This block forms the lower half of four PA6 hose connectors, lying along y at x ±31 and ±109 with their shoulders at y 30 (datum: centre of the parting face). From the shoulder each has a 24 mm hexagon 18 long, a 19 mm neck with a 23 mm rib, a 28 mm flange at 37 and a 16 mm tube to 56; edges may be rounded to 2 mm. Tapered plugs close the ends, 34 to 32 mm at the hexagon and 20 to 16 at the tube. Melt at 80 MPa drops at (±70, 4); 5 mm ejector pins rise there and at y 17 and −3 under each part. The block fits a pocket 340.06 x 96.06 and 44.9 mm deep, meets water at (155, ±31) in its floor and four M8 screws through it at (±50, 0) and (±135, 0), centres the opposite block, and takes 1,600 kN. Ten a year; no drilling beyond ten diameters.

I mill the block from prehardened 42CrMo4, 340 x 96 x 45 mm and 55 mm over the locks, and polish the cavities. A ball mill leaves the 2 mm corners that the part allows, so no electrodes are needed. PA6 shrinks by about 1%, so in cavities of the connector's own sizes the 56 mm length would come out near 55.4 mm. The hexagon, neck, rib, flange and tube are therefore scaled up by 1% from the shoulder, to a length of 56.56 mm. Before the block is cut, SCALE in the program is set to the shrinkage of the chosen grade. At 1%, I ask the designers of the neighbours for three things: the same scale in the opposite block; a plug that meets the tube 56.56 mm from the shoulder and 16.16 mm across, in place of 56 and 16; and ejector pins cut 0.12 mm shorter under the hexagon and 0.1 mm under the neck, so that they don't dent the part. The block stands 0.1 mm out of its pocket and takes the clamp force on its own face.

Four corner locks, 10 mm high with 10 degree inner tapers, centre the opposite block. Half-round runners, 6.35 mm wide, lead from each drop to gates on two necks, away from the tube.

A water hole along the block would pass ten diameters four times over. Instead two channels, 8 wide and 18 deep, are milled from below at y ±31, each inside an O-ring groove. They keep over 10 mm of steel under the plug seats and 7 mm beside the ejector holes. A plugged 12.5 mm drilling joins them at the far end. The pin holes widen to 6 mm over their lower 12 mm, and four M8 threads hold the block from behind.

The model, in FreeCAD:

```python
"""Main insert. Origin in the parting face."""

import FreeCAD as App
import Part
from FreeCAD import Vector
from math import atan2, cos, degrees, radians, sin, sqrt, tan


def four(x, y):
    return [(-x, -y), (x, -y), (x, y), (-x, y)]


def pair(x, y):
    return [(-x, y), (x, y)]


EDGE = 1.5
PLUG = 14
PITCH = {8: 1.25, PLUG: 1.5}
THREAD = {8: 16}  # depths of blind threads
SCALE = 1.01  # makes up for the shrinkage of PA6; set it to the grade's own before cutting
HEX_AF, HEX_L, ROUND = 24 * SCALE, 18 * SCALE, 2
NECK_D, TUBE_D, PART_L = 19 * SCALE, 16 * SCALE, 56 * SCALE
RIB_AT, RIB_R, RIB_D = 26 * SCALE, 2.5 * SCALE, 23 * SCALE
FLANGE_AT, FLANGE_T, FLANGE_D = 37 * SCALE, 5 * SCALE, 28 * SCALE
INSERT_L = 340
INSERT_W = 96
INSERT_T = 45
CAVITIES = [-109, -31, 31, 109]
SHOULDER_Y = 30
LOCK, LOCK_H, LOCK_R, LOCK_TAPER = 22, 10, 5, 10
LAND_L, LAND_W, LAND_DEPTH, CORNER_R = 29, 40, 1, 6  # relieved flats between the locks
DROPS, RUNNER_D, RUNNER_Y = pair(70, 4), 6.35, -2
GATE_D, GATE_DEPTH, GATE_LAND = 4, 1.4, 1  # the opposite block mirrors runners and gates
RUNNER_X = CAVITIES[-1] - DROPS[-1][0] - NECK_D / 2 - GATE_LAND - RUNNER_D / 2
INSERT_SCREWS = pair(135, 0) + pair(50, 0)
WATER_D = 8
CROSS_D = PLUG - PITCH[PLUG]
WATER_X, WATER_Y, WATER_H = 155, 31, 18  # two milled channels under the insert, in place of gun-drilled ones
CROSS_Z, CROSS_THREAD = 12, 17  # the drilling that joins them
SEAL_DEPTH, SEAL_W, SEAL_LOOP = 1.5, 2.7, 14  # an O-ring lies in a groove round each channel
SOCKET_D, SOCKET_END_D, SOCKET_L = 34, 32, INSERT_W / 2 - SHOULDER_Y
SHANK_D = 20  # large end of the plug at the tube
PIN_D = 5
PIN_RELIEF_D = 6
PIN_RELIEF_L = 12
HEX_PINS, NECK_PINS = [(x, 17) for x in CAVITIES], [(x, -3) for x in CAVITIES]  # no pin marks the tube, on which the hose seals
PINS = HEX_PINS + NECK_PINS + DROPS


def tap_drill(size):
    return round(size - PITCH[size], 1)


def drill_depth(size):
    return THREAD[size] + 3 * PITCH[size]


def line(*points):
    return Part.makePolygon(list(points)).Edges


def arc(a, b, c):
    return [Part.Arc(a, b, c).toShape()]


def holes(points, d, depth):
    """Bores that rise from the underside of the insert."""
    return Part.makeCompound([Part.makeCylinder(d / 2, depth, Vector(x, y, -INSERT_T)) for x, y in points])


def moulding():
    """The moulding, with the tapered plugs that close its ends."""
    start, end = -SOCKET_L, SHOULDER_Y + INSERT_W / 2
    rib_h = sqrt(RIB_R**2 - (NECK_D / 2 - RIB_D / 2 + RIB_R) ** 2)
    bend = ROUND * (1 - sqrt(0.5))
    flange_r, flange_end = FLANGE_D / 2, FLANGE_AT + FLANGE_T

    rib_start = Vector(NECK_D / 2, 0, RIB_AT - rib_h)
    rib_end = Vector(NECK_D / 2, 0, RIB_AT + rib_h)
    round_1 = Vector(flange_r - ROUND, 0, FLANGE_AT)
    round_2 = Vector(flange_r, 0, FLANGE_AT + ROUND)
    round_3 = Vector(flange_r, 0, flange_end - ROUND)
    round_4 = Vector(flange_r - ROUND, 0, flange_end)
    profile = (
        line(
            Vector(0, 0, 0),
            Vector(RIB_D / 2, 0, 0),
            Vector(RIB_D / 2, 0, HEX_L),
            Vector(NECK_D / 2, 0, HEX_L + 2 * ROUND),
            rib_start,
        )
        + arc(rib_start, Vector(RIB_D / 2, 0, RIB_AT), rib_end)
        + line(rib_end, Vector(NECK_D / 2, 0, FLANGE_AT), round_1)
        + arc(round_1, Vector(flange_r - bend, 0, FLANGE_AT + bend), round_2)
        + line(round_2, round_3)
        + arc(round_3, Vector(flange_r - bend, 0, flange_end - bend), round_4)
        + line(
            round_4,
            Vector(TUBE_D / 2, 0, flange_end),
            Vector(TUBE_D / 2, 0, PART_L),
            Vector(SHANK_D / 2, 0, end),
            Vector(0, 0, end),
            Vector(0, 0, 0),
        )
    )
    body = Part.Face(Part.Wire(profile)).revolve(Vector(0, 0, 0), Vector(0, 0, 1), 360)

    socket = Part.makeCone(SOCKET_D / 2, SOCKET_END_D / 2, SOCKET_L, Vector(0, 0, start))
    socket = socket.makeFillet(ROUND, [e for e in socket.Edges if e.CenterOfMass.z > -0.1])

    hex_r = HEX_AF / cos(radians(30)) / 2
    corners = [Vector(hex_r * cos(radians(a)), hex_r * sin(radians(a)), 0) for a in range(0, 360, 60)]
    hexagon = Part.Face(Part.makePolygon(corners + corners[:1])).extrude(Vector(0, 0, HEX_L))
    hexagon = hexagon.makeFillet(ROUND, [e for e in hexagon.Edges if e.CenterOfMass.z > 0.1])
    return hexagon.fuse(body).fuse(socket).removeSplitter()


def runner_legs():
    """Each leg from its drop to its end, and the cavity that it feeds."""
    return [((x, y), (x + s * RUNNER_X, RUNNER_Y), min(CAVITIES, key=lambda c: abs(c - x - s * RUNNER_X))) for x, y in DROPS for s in (-1, 1)]


def ball_track(a, b, d):
    a, b = Vector(*a), Vector(*b)
    length, r = (b - a).Length, d / 2
    k = r * sqrt(0.5)
    profile = (
        arc(Vector(-r, 0, 0), Vector(-k, k, 0), Vector(0, r, 0))
        + line(Vector(0, r, 0), Vector(length, r, 0))
        + arc(Vector(length, r, 0), Vector(length + k, k, 0), Vector(length + r, 0, 0))
        + line(Vector(length + r, 0, 0), Vector(-r, 0, 0))
    )
    track = Part.Face(Part.Wire(profile)).revolve(Vector(0, 0, 0), Vector(1, 0, 0), 360)
    track.Placement = App.Placement(a, App.Rotation(Vector(0, 0, 1), degrees(atan2(b.y - a.y, b.x - a.x))))
    return track


CHANNELS = [-WATER_Y, WATER_Y]
INSERT_CROSS_L = INSERT_W / 2 + WATER_Y - 1


def slots(d, depth):
    """Slots along the water channels, cut from the underside of the insert."""
    r, z = d / 2, -INSERT_T
    solids = []
    for y in CHANNELS:
        a, b = Vector(-WATER_X, y - r, z), Vector(WATER_X, y - r, z)
        c, e = Vector(WATER_X, y + r, z), Vector(-WATER_X, y + r, z)
        outline = (
            line(a, b)
            + arc(b, Vector(WATER_X + r, y, z), c)
            + line(c, e)
            + arc(e, Vector(-WATER_X - r, y, z), a)
        )
        solids.append(Part.Face(Part.Wire(outline)).extrude(Vector(0, 0, depth)))
    return Part.makeCompound(solids)


cavity, lean = moulding(), tan(radians(LOCK_TAPER))

main_insert = Part.makeBox(INSERT_L, INSERT_W, INSERT_T, Vector(-INSERT_L / 2, -INSERT_W / 2, -INSERT_T))
foot_edges = [e for e in main_insert.Edges if e.CenterOfMass.z < 0.1 - INSERT_T]
main_insert = main_insert.makeChamfer(EDGE, foot_edges)  # leads it into the pocket

# corner locks, tapered on their inner faces
lock_space = Part.makeBox(INSERT_L, INSERT_W, LOCK_H, Vector(-INSERT_L / 2, -INSERT_W / 2, 0))
lock_reach = LOCK + LOCK_H * lean
lock_bend = lock_reach - LOCK_R * (1 - sqrt(0.5))
locks = []
for x, y in four(1, 1):
    def inward(u, v):
        return Vector(x * (INSERT_L / 2 - u), y * (INSERT_W / 2 - v), 0)

    round_start = inward(lock_reach, lock_reach - LOCK_R)
    round_end = inward(lock_reach - LOCK_R, lock_reach)
    outline = arc(round_start, inward(lock_bend, lock_bend), round_end) + line(
        round_end,
        inward(-lock_reach, lock_reach),
        inward(-lock_reach, -lock_reach),
        inward(lock_reach, -lock_reach),
        round_start,
    )
    lock = Part.Face(Part.Wire(outline)).extrude(Vector(x * lean, y * lean, 1) * LOCK_H)
    locks.append(lock.common(lock_space))
main_insert = main_insert.multiFuse(locks).removeSplitter()

for x, y in pair(INSERT_L / 2, 0):
    land = Part.makeBox(2 * LAND_L, LAND_W, LAND_DEPTH, Vector(x - LAND_L, y - LAND_W / 2, -LAND_DEPTH))
    upright = [e for e in land.Edges if abs(e.tangentAt(e.FirstParameter).z) > 0.9]
    main_insert = main_insert.cut(land.makeFillet(CORNER_R, upright))

# round corners left by the ball mill in place of spark erosion
cavity = cavity.rotated(Vector(0, 0, 0), Vector(1, 0, 0), 90)
for x in CAVITIES:
    main_insert = main_insert.cut(cavity.translated(Vector(x, SHOULDER_Y, 0)))

main_insert = main_insert.cut(holes(PINS, PIN_D, INSERT_T))

gate_z = GATE_D / 2 - GATE_DEPTH
for drop, end, x in runner_legs():
    main_insert = main_insert.cut(ball_track(drop, end, RUNNER_D))
    main_insert = main_insert.cut(ball_track((*end, gate_z), (x, RUNNER_Y, gate_z), GATE_D))

main_insert = main_insert.cut(holes(PINS, PIN_RELIEF_D, PIN_RELIEF_L))
main_insert = main_insert.cut(holes(INSERT_SCREWS, 8, THREAD[8]))
main_insert = main_insert.cut(holes(INSERT_SCREWS, tap_drill(8), drill_depth(8)))

main_insert = main_insert.cut(slots(WATER_D, WATER_H))

seal_outer, seal_inner = SEAL_LOOP + SEAL_W, SEAL_LOOP - SEAL_W
grooves = slots(seal_outer, SEAL_DEPTH).cut(slots(seal_inner, SEAL_DEPTH))
main_insert = main_insert.cut(grooves)

# A cross drilling with a thread for its plug, ending in the drill's point.
mouth = Vector(-WATER_X + CROSS_D / 2, INSERT_W / 2, CROSS_Z - INSERT_T)
profile = [
    (0, 0),
    (PLUG / 2, 0),
    (PLUG / 2, -CROSS_THREAD),
    (CROSS_D / 2, -CROSS_THREAD),
    (CROSS_D / 2, -INSERT_CROSS_L),
    (0, -INSERT_CROSS_L - 0.3 * CROSS_D),
    (0, 0),
]
waterway = Part.Face(Part.makePolygon([mouth + Vector(x, y, 0) for x, y in profile]))
waterway = waterway.revolve(mouth, Vector(0, 1, 0), 360)
main_insert = main_insert.cut(waterway)

result = main_insert.removeSplitter()
Part.show(result)
```
